A conveyor's belt is tensioned by turning one cross shaft, which must advance two racks by exactly the same amount. Positions are from the conveyor's middle. The racks are module 1 with a 14.5 degree pressure angle, 6 mm wide, centred 23.5 mm to each side, with their pitch lines 6.6 mm from the shaft's axis.

Plastic bushings of 9.1 mm bore support the shaft from 27 to 36.8 mm on each side. The frame's walls begin at 37 mm and have a 7 mm hole on the axis, through which the fitter puts a 5 mm hex key from either side. With 2.8 Nm on the key the racks together must push with at least 450 N. They travel 36 mm in all. The gear is used a few times a year, in a dry hall; 1,000 a year are made.

Without friction, 450 N from 2.8 Nm allows a pitch radius of 6.2 mm at most, and 12 teeth of module 1 (6 mm) would give 467 N. Friction in the bushings, even greased (coefficient 0.1), would leave only about 430 N, some 20 N too little, and less once the teeth and racks rub. The pinion therefore has 10 teeth (pitch radius 5 mm). Friction in greased bushings acts like another 0.44 mm of radius, so 2.8 Nm gives 2.8 / 0.00544, or about 515 N. Rubbing at the same coefficient, the teeth take about 4% of that and the racks 3%, which leaves some 480 N. Bushings, teeth and racks must therefore be greased at assembly: dry, at a coefficient of 0.2, only about 410 N would be left. The whole travel takes about 1.15 turns.

With 10 teeth the shaft's axis lies 5.7 mm from the racks' pitch lines instead of 6.6 mm. The frame's designer is asked to set the key holes and the bushings' pockets 0.9 mm nearer the racks, and to cut the pockets 1.8 mm wider and deeper. The bushings' designer is asked for a bore of 8.6 mm instead of 9.1 mm, and for 18.8 mm outside instead of 17 mm, so that the bed plate above still holds them down and the teeth can't lift out of the racks.

Both toothed bands are cut on one shaft, so the racks cannot get out of step. At 14.5 degrees, 10 teeth would be undercut. Shifting the profile outward by 0.7 mm removes that and suits the 5.7 mm rack distance. The teeth would then come to a point before their full height, so the tips are turned to 12.8 mm, which leaves a land of about 0.5 mm.

The journals are 8.5 mm, so that the hob, which cuts down to 8.9 mm between the teeth, clears them. A hexagon socket, 5.05 mm across flats and 7 mm deep, is broached in each end over a deeper pilot hole. Torsion in the wall round it is about 30 MPa. Quenched and tempered 42CrMo4 suits the small teeth and the key's corners. The part is turned, hobbed, broached and blackened.

CAD program (FreeCAD, mm):

```python
"""Pinion."""

import math
import FreeCAD as App
import Part
from FreeCAD import Vector

MODULE, PRESSURE, TEETH, SHIFT, ADDENDUM, BACKLASH = 1, 14.5, 10, 0.7, 0.7, 0.1
PINION_D = 8.5  # below the root of the teeth, clear of the hob
PINION_END = 36.8
PINION_TEETH = (19, 26.5)
PINION_OD = MODULE * (TEETH + 2 * (SHIFT + ADDENDUM))
SOCKET_AF = 5.05
SOCKET_DEPTH = 7
SOCKET_DRILL = (5.1, 10)

O = Vector(0, 0, 0)
Z = Vector(0, 0, 1)


def drilled(d, depth):
    """A blind hole down from z = 0, with the drill's point."""
    profile = Part.makePolygon([
        O,
        Vector(0, 0, -depth - 0.3 * d),
        Vector(d / 2, 0, -depth),
        Vector(d / 2, 0, 0),
        O,
    ])
    return Part.Face(profile).revolve(O, Z, 360)


angle = math.radians(PRESSURE)
base, root, tip = MODULE * TEETH / 2 * math.cos(angle), MODULE * (TEETH / 2 + SHIFT - 1.25), PINION_OD / 2
at_base = (math.pi / 2 + 2 * SHIFT * math.tan(angle) - BACKLASH / MODULE) / TEETH + math.tan(angle) - angle
flank = []
for r in (base + (tip - base) * (k / 5) ** 2 for k in range(6)):
    roll = math.acos(base / r)
    half = at_base - math.tan(roll) + roll
    flank.append(Vector(r * math.cos(half), r * math.sin(half), PINION_TEETH[0]))
other_flank = [Vector(p.x, -p.y, p.z) for p in reversed(flank)]

center = Vector(0, 0, PINION_TEETH[0])
width = PINION_TEETH[1] - PINION_TEETH[0]
curve = Part.BSplineCurve()
curve.interpolate(flank)
other_curve = Part.BSplineCurve()
other_curve.interpolate(other_flank)
outline = Part.Wire([
    Part.LineSegment(center, flank[0]).toShape(),
    curve.toShape(),
    Part.Arc(flank[-1], Vector(tip, 0, PINION_TEETH[0]), other_flank[0]).toShape(),
    other_curve.toShape(),
    Part.LineSegment(other_flank[-1], center).toShape(),
])
tooth = Part.Face(outline).extrude(Vector(0, 0, width))
gear = Part.makeCylinder(root, width, center)
gear = gear.multiFuse([tooth.rotated(O, Z, i * 360 / TEETH) for i in range(TEETH)]).removeSplitter()

corner = SOCKET_AF / 2 / math.cos(math.pi / 6)
hexagon = [
    Vector(corner * math.cos(i * math.pi / 3), corner * math.sin(i * math.pi / 3), PINION_END)
    for i in range(6)
]
socket = Part.Face(Part.makePolygon(hexagon + hexagon[:1])).extrude(Vector(0, 0, -SOCKET_DEPTH))
drill = drilled(*SOCKET_DRILL)

shaft = Part.makeCylinder(PINION_D / 2, 2 * PINION_END, Vector(0, 0, -PINION_END))
shaft = shaft.makeChamfer(0.5, [e for e in shaft.Edges if isinstance(e.Curve, Part.Circle)])

result = (
    shaft.fuse(gear)
    .fuse(gear.mirror(O, Z))
    .cut(socket)
    .cut(drill.translated(Vector(0, 0, PINION_END)))
    .cut(socket.mirror(O, Z))
    .cut(drill.mirror(O, Z).translated(Vector(0, 0, -PINION_END)))
)
Part.show(result)
```
